- A printed picture that a small motor spins, so that children see the image blend. They change it by hand for other discs.
- It lies on a turning carrier with a raised rim. The rim's inside is 88.9 mm across and 0.8 mm high.
- At the carrier's centre stands a pin, 7 mm across its round and 5.8 across two flats at the root, tapering slightly upwards.
- The carrier pulls off the motor's coupling by hand.
- The disc must turn with the pin, lift off without a tool and stay below the rim.
- Speed: up to about 5,000 rpm, indoors. The only load is the disc's own inertia.
- 5,000 a year, at the lowest cost in the kit.

Printed card is the cheapest carrier for a picture, and a steel-rule die cuts outline and hole in one stroke, which keeps them concentric.

At 88 mm across, the disc has about 0.45 mm of room inside the rim all round. Card 0.5 mm thick lies 0.3 mm below the rim's top, so its edge is shielded from fingers while it turns.

A round hole would let the card slip as the motor starts. The hole therefore copies the pin's two flats: 7.4 mm across the round and 6.1 mm across the flats. That gives 0.2 mm of play at the round and 0.15 mm at each flat, loose enough for the disc to drop on and fall off freely, and close enough to keep the picture centred.

The 0.45 mm beside the rim is too narrow for a child's finger to get under the card. To change the disc, the child pulls the carrier off the motor and tips it over, and the disc drops out without a tool.

The part in CadQuery (millimetres):

```python
"""Picture disc."""

import cadquery as cq

CARD_T = 0.5
PICTURE_D = 88
DISC_HOLE = (7.4, 6.1)


def flatted(diameter, across, height):
    """A round with two flats, which carry the torque."""
    return (
        cq.Workplane("XY")
        .circle(diameter / 2)
        .extrude(height)
        .intersect(cq.Workplane("XY").rect(across, 2 * diameter).extrude(height))
    )


diameter = PICTURE_D

card = cq.Workplane("XY").circle(diameter / 2).extrude(CARD_T)
card = card.cut(flatted(*DISC_HOLE, CARD_T))

result = card
```
